A service hatch in the skirt of a serving robot must lie flush and come off with screws, and this part supports its right half from behind. Measured from the hatch's centre, the opening is 320 x 126 mm in a nylon skin, moulded 5 mm thick give or take 20%, and the hatch is 318 x 124 mm and 2.8 mm thick. The skin curves to about 300 mm radius in plan and leans back some 27°. Hatch screws sit 151 mm to the right, 54 mm above and below centre. A mating support, this part's mirror image, carries the left half and ends 0.1 mm short of the centreline. Soup that runs down the skirt enters the top seam and must not drip on the electronics behind. The part has to bear a knee against the hatch. Sixty a year.

The part must follow a double curve and carry a step and a channel, so it is printed in PA12; each would otherwise need its own mould.

It is an L-shaped plate, 4.9 mm thick, bonded to the skin's inside with a 0.1 mm glue line. The upright limb laps 15 mm behind the skin and reaches 18 mm behind the hatch's side. A raised step on it comes forward to 2.8 mm below the skin's face, which is the hatch's thickness, so the hatch lies flush where the skin is 5 mm thick. With a skin of 4 or 6 mm it would stand 1 mm proud or sunk. So a thicker skin is dressed down to 5 mm where the part laps it, and the part is bonded with the hatch waxed, screwed on and held flush, in a gap-filling adhesive that makes up as much as 1.1 mm behind a thin skin. Two 2.3 mm pilot holes take 2.9 mm tapping screws.

The other limb runs along the top seam to the centre. Its rib supports the hatch's top edge, and stops 4 mm below the opening's edge. That gap is a gutter behind the seam, which leads drips to the side. The limb ends 0.1 mm short of the centreline, as does its neighbour, so that they do not jam. The upright limb's step stands 2 mm higher than the rib, so soup can stand that deep in the gutter, and the 0.2 mm joint between the limbs would let it drip on the electronics. The joint must be filled with adhesive when the second support is bonded in. The hatch only lies against the rib, so soup would seep down between them too. A bead of silicone along the rib's upper edge, cured against the waxed hatch, must seal that line.

CAD program (build123d, mm):

```python
"""Right keeper. The origin lies on the floor under the robot's wheel axle; the robot's front is toward -x, its own right toward +y, and z points up. The hatch's centre lies at y = 0, z = 128."""

import functools
import math
from build123d import *

SHELL_WALL = 5
SKIRT_ROWS = [(5, -325, 325, 325), (50, -322, 323, 323), (100, -309, 313, 311), (150, -283, 298, 291), (200, -246, 278, 262),
              (250, -197, 250, 224), (295, -139, 218, 179), (330, -83, 183, 133), (355, -32, 150, 91)]
HATCH_W, HATCH_H, HATCH_Z, HATCH_GAP, HATCH_SCREW_IN = 318, 124, 128, 1, 8
HATCH_T = 2.8
HATCH_CORNER = 4.5  # the router's cutter rounds the opening's corners
KEEPER_T, KEEPER_LEDGE, KEEPER_LAP, GUTTER_LEDGE, GUTTER_W, GLUE_LINE = 5, 18, 16, 8, 4, 0.1
SMALL_PILOT = 2.3
HIGH = (Align.CENTER, Align.CENTER, Align.MAX)
SIDES = (-1, 1)  # left, right


def facing(point, z_dir, x_dir=None):
    return Plane(point, x_dir=x_dir, z_dir=z_dir).location


def grid(dx, dy):
    return [(i * dx / 2, j * dy / 2) for i in SIDES for j in SIDES]


def bore(diameter, depth):
    Cylinder(diameter / 2, depth, align=HIGH, mode=Mode.SUBTRACT)


HATCH = Plane.YZ.offset(-340) * Pos(0, HATCH_Z)  # in front of the skirt


def oval(z, front, back, half):
    stretch = Matrix([[(back - front) / 2, 0, 0, (back + front) / 2], [0, half, 0, 0], [0, 0, 1, z], [0, 0, 0, 1]])
    return Wire([Edge.make_circle(1).transform_geometry(stretch)])


def inset(rows, depth):
    """The rows of the surface that lies depth inside the given one."""
    out = []
    for k, (z, front, back, half) in enumerate(rows):
        below, above = rows[max(k - 1, 0)], rows[min(k + 1, len(rows) - 1)]
        leans = [math.atan2(way * (below[i] - above[i]), above[0] - below[0]) for i, way in ((1, -1), (2, 1), (3, 1))]
        drop = depth * math.sin(leans[2])
        at_front, at_back, at_side = [(depth - drop * math.sin(lean)) / math.cos(lean) for lean in leans]
        out.append((z - drop, front + at_front, back - at_back, half - at_side))
    return out


@functools.cache
def skirt(depth):
    return Solid.make_loft([oval(*row) for row in inset(SKIRT_ROWS, depth)])


@functools.cache
def hatch_screws():
    """Places on the hatch's outside, with their z pointing out."""
    spots = grid(HATCH_W - 2 * HATCH_SCREW_IN, HATCH_H - 2 * HATCH_SCREW_IN)
    hits = [min(skirt(0).find_intersection_points(Axis((-400, y, HATCH_Z + z), (1, 0, 0))), key=lambda hit: hit[0].X) for y, z in spots]
    return [facing(point, normal) for point, normal in hits]


def skirt_patch(outline, outer, inner):
    """What lies behind an outline about the hatch's middle, between two depths under the skirt's face."""
    with BuildPart() as patch:
        extrude(HATCH * outline, 220, dir=(1, 0, 0))
        add(skirt(outer), mode=Mode.INTERSECT)
        add(skirt(inner), mode=Mode.SUBTRACT)
    return patch.part


def make_left_keeper():
    """Bonded inside the skirt. Its step carries the hatch flush; its arm is a gutter behind half of the top seam, which leads drips off to the side."""
    with BuildSketch() as plate:
        with Locations(((KEEPER_LEDGE - KEEPER_LAP - HATCH_W) / 2, 0)):
            RectangleRounded(KEEPER_LEDGE + KEEPER_LAP, HATCH_H + 2 * KEEPER_LAP, 4)
        with Locations((-GLUE_LINE, HATCH_H / 2 - GUTTER_LEDGE)):
            Rectangle(HATCH_W / 2, GUTTER_LEDGE + KEEPER_LAP, align=(Align.MAX, Align.MIN))
        fillet(plate.vertices().sort_by_distance((KEEPER_LEDGE - HATCH_W / 2, HATCH_H / 2 - GUTTER_LEDGE))[0], 12)
    with BuildSketch() as step:
        with Locations(((KEEPER_LEDGE - HATCH_W) / 2, 0)):
            RectangleRounded(KEEPER_LEDGE - 2, HATCH_H - 2, HATCH_CORNER)
        with Locations((-GLUE_LINE, HATCH_H / 2 - GUTTER_LEDGE)):
            Rectangle((HATCH_W - KEEPER_LEDGE) / 2, GUTTER_LEDGE + HATCH_GAP - GUTTER_W, align=(Align.MAX, Align.MIN))
    with BuildPart() as keeper:
        add(skirt_patch(plate.sketch, SHELL_WALL + GLUE_LINE, SHELL_WALL + KEEPER_T))
        add(skirt_patch(step.sketch, HATCH_T, SHELL_WALL + 1))
        with Locations(*hatch_screws()[:2]):
            bore(SMALL_PILOT, 12)
    return keeper.part


result = mirror(make_left_keeper(), Plane.XZ)
```
